Sixteen silica capillaries enter a polymer pump through a single port. This head gathers them, so that one ferrule can seal them all.

Depths are measured into the pump block from the port's face.

- Hold sixteen capillaries of 0.34 mm in a 4 × 4 bundle at 0.45 mm pitch. Epoxy is poured round them.
- Fit a ferrule of 3.6 mm bore, which lies between 7 and 10.6 mm deep.
- Pass through the knob that presses the ferrule: 3.8 mm bore, ending 11 mm outside the face. At its inner end the knob has a recess 4.8 mm across, from 5.4 to 7 mm deep.
- Enter the block's 3.8 mm bore, but leave open a 3.2 mm cross channel centred 18 mm deep.
- Stay put at 55 bar in use and 86 bar if the motor stalls.
- Withstand polymer, buffer and water.
- 400 needed yearly.

Pressure tries to push the head out of its port. At 86 bar the force is 8.6 × π/4 × 3.6² = 88 N, too much to leave to the ferrule's grip. A collar 4.6 mm across and 1.5 mm thick therefore sits in the knob's recess, behind the ferrule. Shear at its root is 88 / (π × 3.6 × 1.5) = 5 MPa, which is low for PEEK.

PEEK also withstands polymer and buffer, and a plain round part suits turning from bar.

The bundle measures 2.25 mm across its corners. A 2.6 mm bore leaves room for epoxy all round and a 0.5 mm wall under the ferrule, backed by the set epoxy.

The head is 30 mm long, half inside the block. It passes the ferrule by 4.4 mm and stops 1.4 mm short of the cross channel. Outside, it stands 4 mm beyond the knob. The bore is drilled from both ends, so each drill goes only 15 mm deep.

The model, in CadQuery:

```python
"""Bundle head. Its collar lies behind the ferrule, under the knob, so that pressure cannot drive it out.

z = 0 is the inner end, 15 mm deep in the pump block; z points out of the port, whose face is at z = 15.
"""

import cadquery as cq

BUNDLE_LENGTH = 30
HEAD = 3.6

collar = cq.Workplane("XY", origin=(0, 0, 8)).circle(4.6 / 2).extrude(1.5)

result = (
    cq.Workplane("XY")
    .circle(HEAD / 2)
    .extrude(BUNDLE_LENGTH)
    .union(collar)
    .faces(">Z")
    .workplane(origin=(0, 0, BUNDLE_LENGTH))
    .hole(2.6)
)
```
